Subject: the conductor of an induction motor's rotor, 2.7 N m at 1,400 rpm, four poles, 6,000 a year.

It fills a pack of steel sheets 75 mm long and 61.4 mm across. The pack has 30 closed slots between radii 17.9 and 30.15 mm, 1 mm wide at the foot and 3.1 mm at the top, and is twisted by 15° over its length. All slots must be joined electrically at both ends.

Room beyond the pack: 19 mm at the front and 16.5 mm at the rear, up to fixed hubs. The winding heads leave a 63 mm bore. The shaft is up to 24 mm across. The motor is sealed, so the air inside has to be kept moving to carry heat from the winding heads to the housing.

Closed, twisted slots leave no way to push bars in, so the cage is die-cast through the pack. Aluminium of 99.7% is used for its conductivity; an alloyed casting metal would raise the slip.

Each bar has about 25 mm² of section. In a four-pole rotor with 30 bars, a ring carries 1 / (2 sin 12°) = 2.4 times a bar's current. The rings are 60.8 mm outside, 33 mm inside and 8 mm thick, 107 mm² with their draft and rounded edges, so they run at roughly half the bars' current density and stay cooler.

Ten blades on each ring, 6 mm high and drafted for the die, stir the air at the winding heads. Ring and blades take 14 mm, which leaves 5 mm to the front hub and 2.5 mm to the rear one. The 33 mm bore stays clear of the shaft.

The model, in CadQuery:

```python
"""Rotor cage. Skewed bars and two rings, cast through the stack."""

import cadquery as cq

SHEET_T = 0.5
SHEETS = 150
STACK_L = SHEET_T * SHEETS
SLOTS = 24
BARS, BAR_TOP_R, BAR_TOP_W, BAR_FOOT_R, BAR_FOOT_W, SKEW = 30, 28.6, 3.1, 18.4, 1, 360 / SLOTS
END_RING_D, END_RING_BORE, END_RING_T, STIRRERS, STIRRER_H, STIRRER_T = 60.8, 33, 8, 10, 6, 2.6


def rotor_slot():
    top, foot = BAR_TOP_W / 2, BAR_FOOT_W / 2
    return (
        cq.Workplane("XY")
        .moveTo(BAR_FOOT_R, foot)
        .lineTo(BAR_TOP_R, top)
        .threePointArc((BAR_TOP_R + top, 0), (BAR_TOP_R, -top))
        .lineTo(BAR_FOOT_R, -foot)
        .threePointArc((BAR_FOOT_R - foot, 0), (BAR_FOOT_R, foot))
        .close()
    )


def cage_bar():
    return rotor_slot().twistExtrude(STACK_L, SKEW)


def end_ring():
    """A short-circuit ring on z = 0, with the blades that stir the air inside the frame."""
    outer, inner = END_RING_D / 2, END_RING_BORE / 2
    ring = (
        cq.Workplane("XZ")
        .polyline([(inner, 0), (outer, 0), (outer - 0.4, END_RING_T), (inner + 0.6, END_RING_T)])
        .close()
        .revolve(360, (0, 0, 0), (0, 1, 0))
        .faces(">Z")
        .edges()
        .fillet(1)
    )
    stirrers = (
        cq.Workplane("XY", origin=(0, 0, END_RING_T))
        .polarArray((outer + inner) / 2, 0, 360, STIRRERS)
        .slot2D(outer - inner - 4, STIRRER_T)
        .extrude(STIRRER_H, taper=4)
    )
    return ring.union(stirrers)


bar = cage_bar().val()
bars = cq.Workplane("XY").polarArray(0, 0, 360, BARS).eachpoint(lambda loc: bar.moved(loc), True)

cage = (
    end_ring()
    .rotate((0, 0, 0), (1, 0, 0), 180)
    .union(bars)
    .union(end_ring().translate((0, 0, STACK_L)))
)

result = cage
```
